This piece stays in the radiator and couples to the valve. Datum: the valve's outlet face; outwards is towards the radiator.

- Radiator: R 1/2 male thread, sealed with hemp that must not slide off while it is screwed in.
- Key: the fitter drives it from the valve end with a 12 mm hexagon key.
- Valve outlet: a 60° cone, 21.6 mm across at the datum, narrowing to a 17.5 mm bore 3.55 mm inside. A 17 x 1.5 O-ring seals there.
- Union nut: goes on from the radiator end; its bore is 21.5 mm. When tight, its lip pulls inwards at a face 3.5 mm outside the datum with 3.8 kN. Its thread is 24.1 mm inside.

Water at 10 bar and 110 °C runs through it. It may reach at most 35 mm outside the datum. The visible part should match a nickel-plated valve. 300,000 a year.

The nut fixes the order of diameters. Thread and shank must pass its 21.5 mm bore, so the thread ends at 21.3 mm and the shank is 20 mm. The collar, 23.6 mm across and 2.5 mm thick, catches the lip and still clears the nut's thread.

The nose matches the outlet cone and enters it by 4 mm, leaving 1 mm between collar and outlet face, so the cone always seats first. The ring's groove leaves a land on each side. Together they project 56 mm², which takes 3.8 kN at 68 MPa.

The blank is forged in brass CW617N, turned, then nickel plated. A 12.15 mm hexagon is broached from the nose into a 15.5 mm bore, where the broach runs out. A conical mouth leads the key in.

Sixty notches, 0.3 mm deep, cross the crests of the radiator thread and hold the hemp. Overall length is 30.5 mm.

The part in build123d (millimetres):

```python
"""Tailpiece, along Z from its radiator end; the valve's outlet face, the brief's datum, is at Z = 26.5 and outwards is -Z."""

from math import atan, degrees, radians, tan
from build123d import *

PIPE_PITCH, PIPE_FLANKS, PIPE_DEPTH, PIPE_TIP = WHITWORTH = 1.814, 55, 1.16, 0.3  # 14 threads an inch, ISO 7 and ISO 228
HALF_D = 20.955
TAPER = 1 / 16
GAUGE_L = 6.6  # ISO 7 allows 6.4 to 10; the short one leaves the tailpiece its whole 5 mm for wrenching
MOUTH_D = 21.6
CONE = 30
LEAD_IN = 1.2
TAIL_THREAD_L, SHANK_D, TAIL_BORE, TAIL_BORE_L = 12, 20, 15.5, 14
TAIL_START, TAIL_TURNS = -1, 7
SERRATIONS, SERRATION_H, SERRATION_L = 60, 0.3, 11  # knurled into the crests
FLANGE_Z, FLANGE_D, FLANGE_T = 23, 23.6, 2.5
NOSE_GAP, NOSE_L, NOSE_GROOVE = 1, 5, (2, 4)  # cone with a land on each side of its ring
KEY_AF, KEY_PILOT_D, KEY_MOUTH_D = 12.15, 12, 14.4  # for a 12 mm key, ISO 2936; sockets are 12.03 to 12.21
UNION_RING = (17, 1.5)
NOSE_Z = FLANGE_Z + FLANGE_T
NOSE_RING = [NOSE_Z + z for z in NOSE_GROOVE]


def slope(angle):
    return tan(radians(angle))


def section(points, plane=Plane.XZ):
    """Half section through (diameter, level) or (diameter, level, corner radius) points, to revolve about the plane's second axis."""
    face = Face(Wire.make_polygon([(d / 2, level) for d, level, *_ in points]))
    for d, level, radius in (p for p in points if len(p) == 3):
        face = face.fillet_2d(radius, [face.vertices().sort_by_distance((d / 2, level, 0))[0]])
    return plane * face


def taper_d(z):
    """Major diameter of the R 1/2 thread at z from its end."""
    return HALF_D + (z - GAUGE_L) * TAPER


def cone_d(depth):
    """Diameter of the union cone at a depth from the outlet's face."""
    return MOUTH_D - 2 * depth * slope(CONE)


TAIL_THREAD = [(taper_d(0) - 2.4, 0), (taper_d(1.2), 1.2), (taper_d(TAIL_THREAD_L), TAIL_THREAD_L)]
TAIL_INSIDE = [(TAIL_BORE + 0.8, 0), (TAIL_BORE, 0.4), (TAIL_BORE, TAIL_BORE_L), (KEY_PILOT_D, TAIL_BORE_L + 1)]
KEY_MOUTH = [(KEY_MOUTH_D, NOSE_Z + NOSE_L), (KEY_PILOT_D, NOSE_Z + NOSE_L - LEAD_IN)]
TAIL_NOSE = [(cone_d(NOSE_L - NOSE_GAP), NOSE_Z + NOSE_L), (cone_d(-NOSE_GAP), NOSE_Z), (FLANGE_D - 0.4, NOSE_Z), (FLANGE_D, NOSE_Z - 0.2), (FLANGE_D, FLANGE_Z)]


def outside(points):
    """The ring of stock that is turned off round an outline."""
    return [*points, (50, points[-1][1]), (50, points[0][1])]


def inside(points):
    """The core that an outline encloses, in to the axis."""
    return [(0, points[0][1]), *points, (0, points[-1][1])]


def band(d, start, end):
    return [(d, start), (d, end)]


def helix(form, root_d, start, turns, way=1, taper=0):
    """The groove of a right-hand thread about Z, a solid for each turn; way is -1 in a nut."""
    pitch, flanks, depth, tip = form
    rise = depth + 0.1
    half, top_d = tip / 2 + rise * slope(flanks / 2), root_d + 2 * way * rise
    grooves = []
    for k in range(turns):
        z, grown = start + k * pitch, k * pitch * taper
        groove = section([(root_d + grown, z - tip / 2), (top_d + grown, z - half), (top_d + grown, z + half), (root_d + grown, z + tip / 2)])
        path = Edge.make_helix(pitch, pitch, (root_d + grown) / 2, (0, 0, z), angle=degrees(atan(taper / 2)))
        grooves.append(Solid.sweep(groove, path, is_frenet=True))
    return grooves


with BuildPart() as tail:
    revolve(section(inside([*TAIL_THREAD, (SHANK_D, TAIL_THREAD_L + 0.6), (SHANK_D, FLANGE_Z), *TAIL_NOSE[::-1]])))
    revolve(section(outside(band(UNION_RING[0], *NOSE_RING))), mode=Mode.SUBTRACT)
    for cut in (TAIL_INSIDE, KEY_MOUTH):
        revolve(section(inside(cut)), mode=Mode.SUBTRACT)
    with BuildSketch():  # for the fitter's key
        RegularPolygon(KEY_AF / 2, 6, major_radius=False)
    extrude(amount=NOSE_Z + NOSE_L, mode=Mode.SUBTRACT)
    for turn in helix(WHITWORTH, taper_d(TAIL_START) - 2 * PIPE_DEPTH, TAIL_START, TAIL_TURNS, taper=TAPER):  # R 1/2
        add(turn, mode=Mode.SUBTRACT)
    with BuildSketch():  # notches in the crests hold the hemp
        with Locations((taper_d(0) / 2 - SERRATION_H, 0)):
            Polygon((0, -0.1), (0.5, -0.4), (0.5, 0.4), (0, 0.1), align=None)
    notch = extrude(amount=SERRATION_L, dir=(TAPER / 2, 0, 1), mode=Mode.PRIVATE)
    with PolarLocations(0, SERRATIONS, 180 / SERRATIONS):
        add(notch, mode=Mode.SUBTRACT)

result = tail.part
```
